A climbing robot's right wheel runs in a housing that is open at the side and below. This removable piece closes the side; with it off, a key reaches the wheel's screw through the shell, and once that is out the wheel drops out. 60 a year, outdoors, wet grit, light knocks.

Datum: x from the robot's centreline, y aft from the scanner's axis, z off the wall.
- Wheel: 80 mm diameter, x 80 to 100, axle at y 130, z 40.
- Shell's flank: 2.5 mm thick, outer face at x 110. It is cut away below z 29.5 from y 66 to 176.
- The shell has a 3.4 mm hole at (y 160, z 34) and a 6.6 mm hole at (106, 37). An M6 bumper screw comes through the second and needs a thread behind the shell.
- Ahead of the wheel, the visible arch runs through (y 66, z 31), (84, 26) and (101, 4).
- Stay at least 3 mm off the wall.

The visible part continues the shell's flank: a 2.5 mm plate, flush with it, down to 4 mm off the wall and cut to the arch's curve in front.

It has to hang from the shell, and there is 7.5 mm between the shell's inner face and the tyre. A 5 mm tongue goes up there, from z 22.5 to 45, and leaves 2.5 mm to the tyre. It holds two heat-set inserts, M3 and M6, so both screws go in from outside and pull the tongue flat against the shell.

A cross wall follows the arch inward in front of the tyre and keeps grit out of the housing. Straight across from the visible edge it would come close to the tread, so it steps 3 mm forward there.

Sintered nylon prints plate, tongue and stepped wall in one piece without tools, which suits 60 a year. It is then painted.

The model, in FreeCAD:

```python
"""Right fender. It lies at negative x; the brief gives x as the distance from the centreline."""

import FreeCAD as App
import Part
from FreeCAD import Vector

WALL = 2.5
HALF = 110
REAR = 184
TAIL_R = 8
BELLY_Z = 19
ARCH = [(36, 18), (54, 29), (66, 31), (84, 26), (101, 4)]  # (y, z) of the cut-out ahead of each fender
FENDER_Z, FENDER_END = 4, 174
FENDER_AHEAD = 3  # across the tread, the fender's wall stands so far ahead of the arch
FENDER_SEAM = 29.5  # each fender is a piece of its own, parted behind the bail, which is the bumper; it comes off for a change of wheels
TONGUE_T = 5
TONGUE_Y = (98, 167)
TONGUE_Z = (22.5, 45)
FENDER_SCREW = (160, 34)
WELL_PLAY = 2.5
LINER_PLAY = 0.4
INSERT_D = 4
BAIL_PIVOT = (106, 37)
BAIL_INSERT_D = 7
AXLE_Y = 130
WHEEL_D = 80
WHEEL_W = 20
DRIVE_X = 50
HUB_Z = 30
SKIRT_HALF = 77


def block(x, y, z):
    """A box between two values on each axis."""
    return Part.makeBox(x[1] - x[0], y[1] - y[0], z[1] - z[0], Vector(x[0], y[0], z[0]))


def polygon(x, points):
    """A flat face at x, through points in (y, z)."""
    corners = [Vector(x, y, z) for y, z in points]
    return Part.Face(Part.makePolygon(corners + corners[:1]))


def wheel_arch(x, shift=0.0):
    """The cut-out ahead of each fender, in (y, z), at x and shifted along y."""
    points = [Vector(x, y + shift, z) for y, z in ARCH]
    curve = Part.BSplineCurve()
    curve.interpolate(points)
    first, last = points[0], points[-1]
    rest = Part.makePolygon([last, Vector(x, last.y, 0), Vector(x, first.y, 0), first])
    return Part.Face(Part.Wire([curve.toShape()] + rest.Edges))


def make_left_fender():
    rear, inside = REAR - TAIL_R, HALF - WALL
    side = polygon(inside, [(ARCH[2][0], FENDER_SEAM), (ARCH[2][0], FENDER_Z), (FENDER_END - 8, FENDER_Z), (rear, BELLY_Z), (rear, FENDER_SEAM)])
    plate = side.cut(wheel_arch(inside)).Faces[0].extrude(Vector(WALL, 0, 0))

    # the arch's wall runs on down in front of the tyre, and steps forward to clear it
    sections = []
    y0 = AXLE_Y - WHEEL_D / 2 - WELL_PLAY + LINER_PLAY
    y1, z1 = y0 + WHEEL_D, FENDER_Z + WHEEL_D
    for x, ahead in ((inside, 0), (DRIVE_X + HUB_Z + WHEEL_W + WELL_PLAY, FENDER_AHEAD), (SKIRT_HALF + 2, FENDER_AHEAD)):
        band = wheel_arch(x, WALL - ahead).cut(wheel_arch(x, -ahead))
        window = polygon(x, [(y0, FENDER_Z), (y1, FENDER_Z), (y1, z1), (y0, z1)])
        sections.append(band.common(window).Faces[0].OuterWire)
    wall = Part.makeLoft(sections, True, True)

    # the tongue: the bumper's M6 screw and one M3 screw draw it against the shell's wall
    tongue = block((inside - TONGUE_T, inside), TONGUE_Y, TONGUE_Z)
    for (y, z), d in ((FENDER_SCREW, INSERT_D), (BAIL_PIVOT, BAIL_INSERT_D)):
        tongue = tongue.cut(Part.makeCylinder(d / 2, TONGUE_T, Vector(inside - TONGUE_T, y, z), Vector(1, 0, 0)))

    return plate.fuse(wall).fuse(tongue).removeSplitter()


result = make_left_fender().mirror(Vector(0, 0, 0), Vector(1, 0, 0))
Part.show(result)
```
